- Keeps a spinning wooden knob on its pin, at the end of a hand drill's crank.
- Datum: the pin's outer shoulder, 7 mm across, from which a 4 mm tip rises. The tip is peened over this part into a head 6 mm across, and needs 1.5 mm of material under it.
- The knob's end face is a flat, 12 mm across with a 7.5 mm bore. It turns 0.7 mm below the datum and touches this part when the hand pulls outward.
- Damp palms rub over it.
- 400 a year.

Wood rubs on one side and a damp palm on the other, so I use phosphor bronze, which doesn't rust or stain the knob.

It is 12 mm across, the same as the knob's end flat. That covers the knob's bore by 2.25 mm all round and leaves no rim standing out. The 4 mm bore fits the pin's tip, and the washer rests on the 7 mm shoulder, so peening clamps it there and can't pinch the knob.

Thickness is the 1.5 mm that the tip allows for. The upper outer edge is rounded 0.5 mm for the palm. It is turned and parted from bar, then tumbled to take off the burrs.

The part in CadQuery (millimetres):

```python
"""Knob washer."""

import cadquery as cq

EDGE = 0.5  # rounding of the upper outer edge
KNOB_WASHER_D, KNOB_WASHER_THICK = 12, 1.5
TIP_D = 4

result = (
    cq.Workplane("XY")
    .circle(KNOB_WASHER_D / 2)
    .extrude(KNOB_WASHER_THICK)
    .faces(">Z")
    .edges()
    .fillet(EDGE)
    .faces(">Z")
    .workplane()
    .hole(TIP_D)
)
```
